Inside the bottom edge of a lamp's wall cover, one piece has to anchor the cord fittings and clamp the lamp to its mounting plate. Take the cord's axis at the cover's inner bottom face as datum. The mounting plate's flange is 10 mm above it, tapped M4 at 40 mm each side. The cover's face is 6.5 mm in front, with a 1 mm bend radius, and the wall 8.3 mm behind. An M10 × 1 cord collar enters 5.8 mm from below, and a cord grip with the same thread 3.5 mm from above. The clamping screws are M4 × 10 with heads 7 mm across and 4 mm high, which must not stand out below the cover's 1.2 mm sheet. A spare M10 × 1 plug, 3.5 mm long, should be stored here too. The lamp and a leaning hand weigh 47 N together; 4,000 lamps a year.

The space gives a bar 10 mm high, and that is just enough for the cord's threads: 5.8 mm from below and 3.5 mm from above leave 0.7 mm between them. The bar fills the height, so the screws squeeze solid metal against the flange and put no load on the thin cover.

Aluminium 6061-T6 is strong enough for 47 N and weighs about 38 g before drilling, where steel would weigh 110 g. The bar is sawn from flat stock, 100 × 14 mm, with edges rounded 1 mm to sit in the cover's bend. It lies against the cover's face and stays 0.8 mm off the wall.

The screw holes are 4.8 mm, with 8 mm counterbores 3 mm deep. With the 1.2 mm sheet, this hides the 4 mm heads by 0.2 mm and lets the screws pass 1 mm through a 2 mm flange. A second M10 × 1 hole, 20 mm from the first, keeps the spare plug.

The part in FreeCAD (millimetres):

```python
"""Bar nut."""

import FreeCAD as App
import Part
from FreeCAD import Vector

LAMP_THREAD = 10
PLATE_DEPTH = 16
PLATE_T, PLATE_R = 1.2, 1  # the cover's sheet, and the radius inside its bend
RIM_HOLES = 8.3
RIM_HOLE_X = 40
PLATE_SCREW_HOLE = 4.8
COUNTERBORE_D, COUNTERBORE_DEPTH = 8, 3  # the heads end inside the bottom rim
BAR_L, BAR_W, BAR_H = 100, 14, 10
SPARE_X = 20  # a spare cap waits in the bar nut, to close the outlet of a hard-wired lamp
BAR_OFFSET = PLATE_DEPTH - PLATE_T - BAR_W / 2 - RIM_HOLES  # it lies against the backplate's face

bar = Part.makeBox(BAR_L, BAR_W, BAR_H, Vector(-BAR_L / 2, -BAR_OFFSET - BAR_W / 2, 0))
long_edges = [e for e in bar.Edges if e.BoundBox.XLength > BAR_L / 2]
bar = bar.makeFillet(PLATE_R, long_edges)

holes = []
for x in (0, SPARE_X):
    holes.append(Part.makeCylinder(LAMP_THREAD / 2, BAR_H + 2, Vector(x, 0, -1)))
for x in (-RIM_HOLE_X, RIM_HOLE_X):
    holes.append(Part.makeCylinder(PLATE_SCREW_HOLE / 2, BAR_H + 2, Vector(x, 0, -1)))
    holes.append(Part.makeCylinder(COUNTERBORE_D / 2, COUNTERBORE_DEPTH + 1, Vector(x, 0, -1)))

result = bar
for hole in holes:
    result = result.cut(hole)
result = result.removeSplitter()
Part.show(result)
```
